This part guides the tool plate of a 40 mm pneumatic drive and closes the front of its cylinder. Datum: rear face, on the piston axis; distances run forward.

- Barrel: 40 mm bore, butts on the datum; O-ring 37 × 1.5. The piston's front buffer lands 4.5 mm behind it.
- Tie rods: four M6, 38 mm square, 14 mm in.
- Cushion: 20 mm boss reaching 14 mm; floating ring 20 × 28 × 7.
- Needle: M5 × 0.5, 2.5 mm seat, port side, at 30 mm.
- Piston rod 16 mm: flanged bush 16 × 18 × 17, seal 16 × 26.
- Guide rods 20 mm, 44 mm either side: two bushes 20 × 23 × 25 each, wipers 20 × 28.
- Frame: four M8 at 40 and 80 mm, 25 mm either side; 6 mm dowels between.
- G1/4 port opposite the frame.
- Shroud: two M8 on the port side, at 40 mm, 25 mm either side.

The plate comes back from 122 mm to 112 mm; its gap to the housing closes from 22 mm to 12 mm and can trap fingers, so the machine must guard it. The plate carries 100 N sideways at 136 mm. Air at 12 bar, daily hosing, 3,000 a year.

The section is the same from end to end, so an extruded 6063 profile brings most of the shape: flanks that lean in by 16 degrees, R10 corners and a pad 3 mm high for the frame. Sawn long enough to leave metal for the rear spigot, it is milled from four sides with the pad as datum, then anodised with fits and threads plugged.

Length buys guidance. A wiper and a bush at each end put the bush centres 62 mm apart, and the 100 N load becomes 100 × 117 / 62 = 189 N at the front pair. Both bushes of a rod sit in one straight 23 mm bore, which keeps them in line. A narrower rim outside each 28 mm groove holds the wiper.

At the rear a 4.5 mm spigot carries the O-ring and stops the front buffer. The cushion ring's groove starts inside it, and the chamber runs on to 35 mm from the rear face. A 3 mm drilling leads trapped air to the needle. The port has a shallow milled spot face, so the valve's ring seals on a clean surface.

The model, in build123d:

```python
"""Guide housing. Origin in the rear face, on the piston axis; Z points to the rear, so distances forward are negative. It guides the rods and is the cylinder's front cap."""

from math import radians, tan
from build123d import *

BORE = 40
GUIDE_PITCH = 88
EDGE = 0.5
LEAD = 0.3  # lead-in of holes
M8 = 8
M8_CORE = 6.8
M6_CORE = 5
TAP_ROOM = 4  # drilled beyond a blind thread
POINT_ANGLE = 140  # drill points
HOUSING_L = 100
HOUSING_W = 120
HOUSING_T = 59
SHOULDER = 33
FLANK_ANGLE = 16
CORNER_R = 10
PAD_H = 3
PAD_R = 1
MOUNT_ROWS = (20, 60)
MOUNT_PITCH = 50
MOUNT_THREAD_L = 16
DOWEL_D = 6  # H7
DOWEL_DEPTH = 8
SPOT_D, SPOT_DEPTH = 19, 0.3  # spot face for the valve's sealing ring
GUIDE_BUSH_D = 23
ROD_BUSH_D = 18
ROD_FLANGE_T = 1
WIPER_D, WIPER_SEAT, WIPER_MOUTH_D, WIPER_RIM = 28, 5, 25.5, 1.5  # groove and retaining rim of ISO 6195 type A
ROD_SEAL_D = 26
ROD_SEAL_SEAT = 8
SNAP_D, SNAP_FROM, SNAP_W = 28, 2, 2  # groove for the rod seal's bead
TIE_PITCH = 38  # ISO 15552 TG
CAP_PORT_FACE = 26.2
TIE_D = 6
TIE_TAP_L = 15.5
SPIGOT_L, SPIGOT_EDGE = 4.5, 0.2
SPIGOT_D = BORE - 0.08
GROOVE_D, GROOVE_FROM, GROOVE_W = 37.7, 1.7, 2  # for O-ring 37 x 1.5
CUSHION_BORE = 24
CUSHION_SEAL_D, CUSHION_SEAL_L, CUSHION_LIP = 28, 7, 2  # the groove
HOUSING_CHAMBER = 35
PORT_D = 13.16
PORT_CORE = 11.8
PORT_THREAD_L, PORT_DRILL_L, PORT_PASSAGE = 11, 13.2, 7
PASSAGE_END = 4  # from the axis
HOUSING_PORT = (0, -13.5)  # across and along, from the middle of the seam
NEEDLE_ACROSS = 9
HOUSING_NEEDLE = -30
BYPASS_D, BYPASS_X = 3, 13.7
NEEDLE_BORE, NEEDLE_BORE_L, NEEDLE_MOUTH_D = 8, 6, 11
NEEDLE_D = 5
NEEDLE_CORE = 4.5
NEEDLE_THREAD_X = 12.9
SEAT_D, SEAT_X = 2.5, 11.7
CLIP_GROOVE_D = 8.4
CLIP_GROOVE_W = 0.9
CLIP_FROM = 0.7
WIPER_BORE_L = WIPER_RIM + WIPER_SEAT
HOUSING_PORT_FACE = HOUSING_T / 2 - SPOT_DEPTH
ROD_SEAL_BORE_L = ROD_SEAL_SEAT + ROD_FLANGE_T
TIES = [(sx * TIE_PITCH / 2, sy * TIE_PITCH / 2) for sx, sy in ((1, 1), (-1, 1), (-1, -1), (1, -1))]
GUIDES = [(0, side * GUIDE_PITCH / 2) for side in (1, -1)]
MOUNTS = [(row, side * MOUNT_PITCH / 2) for row in MOUNT_ROWS for side in (1, -1)]
DOWN = (Align.CENTER, Align.CENTER, Align.MAX)
CUT = Mode.SUBTRACT


def outline(corners, plane=Plane.XY):
    """A sketch through corners (u, v) or (u, v, radius)."""
    with BuildSketch(plane) as sketch:
        with BuildLine():
            Polyline(*[c[:2] for c in corners], close=True)
        make_face()
        for u, v, *radius in corners:
            if radius and radius[0]:
                fillet(sketch.vertices().sort_by_distance((u, v, 0))[0], radius[0])
    return sketch.sketch


def half_section(corners):
    """The sketch that a round piece is revolved from; corners are (diameter, z)."""
    return outline([(d / 2, *rest) for d, *rest in corners], Plane.XZ)


def point_length(d):
    return d / 2 / tan(radians(POINT_ANGLE / 2))


def bored(d, depth, lead=0.0):
    """A flat-bottomed hole down from each current place, with a lead-in chamfer."""
    Cylinder(d / 2, depth, align=DOWN, mode=CUT)
    if lead:
        Cone(d / 2, d / 2 + lead, lead, align=DOWN, mode=CUT)


def drilled(d, depth, lead=0.0):
    """A blind hole that ends in the drill's point."""
    bored(d, depth, lead)
    with Locations((0, 0, -depth)):
        Cone(0, d / 2, point_length(d), align=DOWN, mode=CUT)


def from_side(x, across, along):
    """The place of a hole that enters the face at x."""
    return Plane((x, across, along), x_dir=(0, 1, 0), z_dir=(1 if x > 0 else -1, 0, 0)).location


def guide_corners(width, pad=0):
    """Section of the housing: sloping flanks that shed water, and the mounting pad."""
    side = HOUSING_T / 2
    top = side - (width / 2 - SHOULDER) * tan(radians(FLANK_ANGLE))
    right = [(side + pad, SHOULDER, PAD_R), (side, SHOULDER, PAD_R)] if pad else [(side, SHOULDER, CORNER_R)]
    half = [*right, (top, width / 2, CORNER_R), (-top, width / 2, CORNER_R), (-side, SHOULDER, CORNER_R)]
    return half + [(x, -y, r) for x, y, r in reversed(half)]


def cushion_end(face, port, needle, chamber):
    """Spigot, cushion chamber, port, bypass and needle seat, on a piece whose seam with the barrel is z = 0."""
    lip = SPIGOT_L - CUSHION_LIP
    revolve(half_section([
        (0, 0), (SPIGOT_D, 0), (SPIGOT_D, GROOVE_FROM), (GROOVE_D, GROOVE_FROM), (GROOVE_D, GROOVE_FROM + GROOVE_W),
        (SPIGOT_D, GROOVE_FROM + GROOVE_W), (SPIGOT_D, SPIGOT_L - SPIGOT_EDGE), (SPIGOT_D - 2 * SPIGOT_EDGE, SPIGOT_L), (0, SPIGOT_L)]))
    with Locations((0, 0, SPIGOT_L)):
        bored(CUSHION_BORE, SPIGOT_L + chamber, LEAD)
    with Locations((0, 0, lip)):
        bored(CUSHION_SEAL_D, CUSHION_SEAL_L)
    with Locations((-BYPASS_X, NEEDLE_ACROSS, SPIGOT_L)):
        drilled(BYPASS_D, SPIGOT_L - needle)
    with Locations(from_side(-face, *port)):
        bored(PORT_D, PORT_THREAD_L, LEAD)
        drilled(PORT_CORE, PORT_DRILL_L)
        bored(PORT_PASSAGE, face - PASSAGE_END)
    with Locations(from_side(-CAP_PORT_FACE, NEEDLE_ACROSS, needle)):
        bored(NEEDLE_BORE, NEEDLE_BORE_L, LEAD)
        bored(NEEDLE_D, CAP_PORT_FACE - NEEDLE_THREAD_X)
        bored(NEEDLE_CORE, CAP_PORT_FACE - SEAT_X)
        bored(SEAT_D, CAP_PORT_FACE - PASSAGE_END)
        with Locations((0, 0, -CLIP_FROM)):
            bored(CLIP_GROOVE_D, CLIP_GROOVE_W)


side = HOUSING_T / 2
front = Plane.XY.offset(-HOUSING_L).reverse().location
with BuildPart() as housing:
    extrude(outline(guide_corners(HOUSING_W, PAD_H)), HOUSING_L, dir=(0, 0, -1))
    chamfer(housing.edges().filter_by(Plane.XY), EDGE)
    with Locations(from_side(-side, *HOUSING_PORT)):
        bored(SPOT_D, SPOT_DEPTH)
    cushion_end(HOUSING_PORT_FACE, HOUSING_PORT, HOUSING_NEEDLE, HOUSING_CHAMBER)
    with Locations(from_side(-side, NEEDLE_ACROSS, HOUSING_NEEDLE)):
        bored(NEEDLE_MOUTH_D, side - CAP_PORT_FACE)
    for end in (Location(), front):
        with Locations(end), Locations(*GUIDES):
            bored(WIPER_MOUTH_D, WIPER_BORE_L, LEAD)
            with Locations((0, 0, -WIPER_RIM)):
                bored(WIPER_D, WIPER_SEAT)
            with Locations((0, 0, -WIPER_BORE_L)):
                bored(GUIDE_BUSH_D, HOUSING_L / 2, EDGE)
    with Locations(front):
        bored(ROD_SEAL_D, ROD_SEAL_BORE_L, EDGE)
        with Locations((0, 0, -SNAP_FROM)):
            bored(SNAP_D, SNAP_W)
        with Locations((0, 0, -ROD_SEAL_BORE_L)):
            bored(ROD_BUSH_D, HOUSING_L, EDGE)
    with Locations(*TIES):
        bored(TIE_D, TIE_TAP_L, LEAD)
        drilled(M6_CORE, TIE_TAP_L + TAP_ROOM)
    for face in (-side, side + PAD_H):
        with Locations(*[from_side(face, across, row - HOUSING_L) for row, across in MOUNTS]):
            bored(M8, MOUNT_THREAD_L, LEAD)
            bored(M8_CORE, HOUSING_T)
    with Locations(*[from_side(side + PAD_H, 0, row - HOUSING_L) for row in MOUNT_ROWS]):
        drilled(DOWEL_D, DOWEL_DEPTH, LEAD)

result = housing.part
```
